- Encloses the right upper arm of a harvesting robot, so that leaves and fingers can't get at the mechanism.
- Datum: the elbow's axis; z up the arm, x toward the robot's middle.
- Above: a shoulder cover 74 mm across ends at z = 202. The upper arm turns through 340° under it.
- Inside, from z = 189 upward, a bracket that doesn't turn with the arm reaches out to a radius of 34.5 mm.
- Also inside, from z = 154 upward: the housing of the joint that turns the arm, 52 mm across. It doesn't turn with the arm either.
- Below: the forearm's cover, 73 mm across, reaches up to z = 30.5. The elbow folds it 130° inward. Its own inner side is cut back along a line 27° off the forearm's axis.
- Support: the arm's strut has two M2.5 threads in its rear face, 19.5 mm behind the axis, at x = ±5 and z = 150.
- Load: brushing against plants. Mist and sap.
- 20 a year.

Sintered PA12 suits twenty pieces a year: a thin round shell with its screw bosses comes out in one piece, with no mould. It is sanded and painted.

The fixed bracket sets the diameter. Its 34.5 mm radius, 0.5 mm of air and a 2 mm wall make 37 mm at the top, which also meets the shoulder cover. The shell narrows to 36.5 mm at the elbow. It ends 1 mm short of the shoulder cover and 27.5 mm short of the forearm's.

The fold sets the scoop on the inner side. At 130° the forearm lies 50° from the upper arm. The forearm's cover takes 27° of that, so this one is cut back along a line at 21°, which leaves 2° between them. The scoop's inner edge is rounded.

The scoop leaves the elbow open, though. With the arm straight, it and the forearm's make a mouth about 160 mm high on the inner side, where leaves and fingers would get at the mechanism. So a sleeve of thin stretch fabric closes the elbow, from cover to cover. Its hems are held by 10 mm bands of hook tape, glued round this cover at z = 105 and round the forearm's at 75 mm below the axis; the second band is asked of that cover's designer. The sleeve is drawn on over the wrist with the tool off, and comes off to be washed.

At 130° the fold shuts the mouth's rims to within 3 mm, and brings the forearm's to within 5 mm of the strut, which no cut in this cover can cure. So the elbow drive's designer is asked to stop the fold at 80°. That leaves 52° between the scoops, or 58 mm at the forearm's rim, and 27 mm where the forearm's drive closes on the strut's edge, which is room for the fabric and a finger: ISO 13854 asks 25 mm for a finger. At 90° those last two would still close to 22 mm, and at 110° to about 12 mm. The robot's picking moves fold the elbow by up to 88°, so they must be planned anew to stay within 80°. The stop also takes 50° from the fold in the brief, so the lead engineer must agree to it, and until it is set the mouth can still crush a finger through the fabric.

The elbow's outer side could be a trap too. There the covers part as the elbow folds, to 89 mm at 80°, and close again as the arm straightens. With a lower end at z = 33 they would shut to 2.5 mm, which would crush a finger through the fabric. So this cover is cut back all round to z = 58. That leaves 27.5 mm between the covers when the arm is straight, and the sleeve closes it.

Two bosses reach in to the strut's rear face, and the screw heads lie sunk in them. They are 8 mm across, so if they were fully round they would reach up to z = 154, where the joint's fixed housing begins, and rub on it. Their upper sides are therefore cut flat at z = 153.5. That gives 0.5 mm of air, and leaves 0.8 mm of wall beside the 5.4 mm holes for the heads.

The sleeve and its tape are pieces of their own, and aren't in the model below.

The part in CadQuery (millimetres):

```python
"""Upper arm cover right."""

import math
import cadquery as cq

UPPER_ARM = 255
UPPER_DROP = 102
COVER_WALL = 2
UPPER_R = 37
ELBOW_R = 36.5
CUP_END = 53
ELBOW_GAP = 33
LOWER_END = 58  # the shell is cut back to here, which leaves room for a finger over the forearm's cover
J14_SEAT, J14_LENGTH, J14_PLATE = 36, 48, 5
SCREW_CLEAR = 2.9  # M2.5

STRUT_LENGTH = UPPER_ARM - UPPER_DROP
DISC_T = 6
UPPER_SCREW_X = 5
COVER_BORE = 5.4
BOSS_TOP = STRUT_LENGTH + 0.5  # the bosses are flat here, 0.5 under the fixed housing of the joint that turns the arm
RIM_LAND = 1  # a sintered cover's rim ends so thick, where it would run out to a feather edge

out_face = (J14_LENGTH - J14_PLATE) / 2  # from the arm's axis to the output face of a crosswise module
strut_back = J14_SEAT + max(J14_PLATE, 5) - out_face
top, disc = UPPER_ARM - CUP_END - 1, STRUT_LENGTH - DISC_T / 2

shell = (
    cq.Workplane("XZ")
    .polyline([
        (ELBOW_R - COVER_WALL, ELBOW_GAP),
        (ELBOW_R, ELBOW_GAP),
        (UPPER_R, top),
        (UPPER_R - COVER_WALL, top),
    ])
    .close()
    .revolve(360, (0, 0, 0), (0, 1, 0))
    .rotate((0, 0, 0), (0, 0, 1), 70)
)


def posts(y, d, length):
    """Cylinders toward +y at the cover's two screws."""
    return (
        cq.Workplane("XZ", origin=(0, y, disc))
        .pushPoints([(-UPPER_SCREW_X, 0), (UPPER_SCREW_X, 0)])
        .circle(d / 2)
        .extrude(-length)
    )


# Bosses from the link's face out to the cover's outer body, each with a sunk hole for an M2.5 screw
boss_limit = cq.Workplane("XY", origin=(0, 0, ELBOW_GAP)).circle(ELBOW_R).extrude(BOSS_TOP - ELBOW_GAP)
cover = (
    shell
    .union(posts(strut_back, 8, 20).intersect(boss_limit))
    .cut(posts(strut_back, SCREW_CLEAR, 20))
    .cut(posts(strut_back + 3.5, COVER_BORE, 20))
)

scoop = (
    cq.Workplane("XZ")
    .polyline([(0, 0), (60, 0), (60, 60 / math.tan(math.radians(21)))])
    .close()
    .extrude(50, both=True)
)
cover = cover.cut(scoop)

# The scoop's inner edge is the second longest ellipse
cover = cover.edges("%ELLIPSE").sort(lambda e: e.Length())[-2].fillet(RIM_LAND / 2)

# comes last, so that the scoop's rounding runs out through the lower end
lower = cq.Workplane("XY").box(120, 100, LOWER_END, centered=(True, True, False))
result = cover.cut(lower)
```
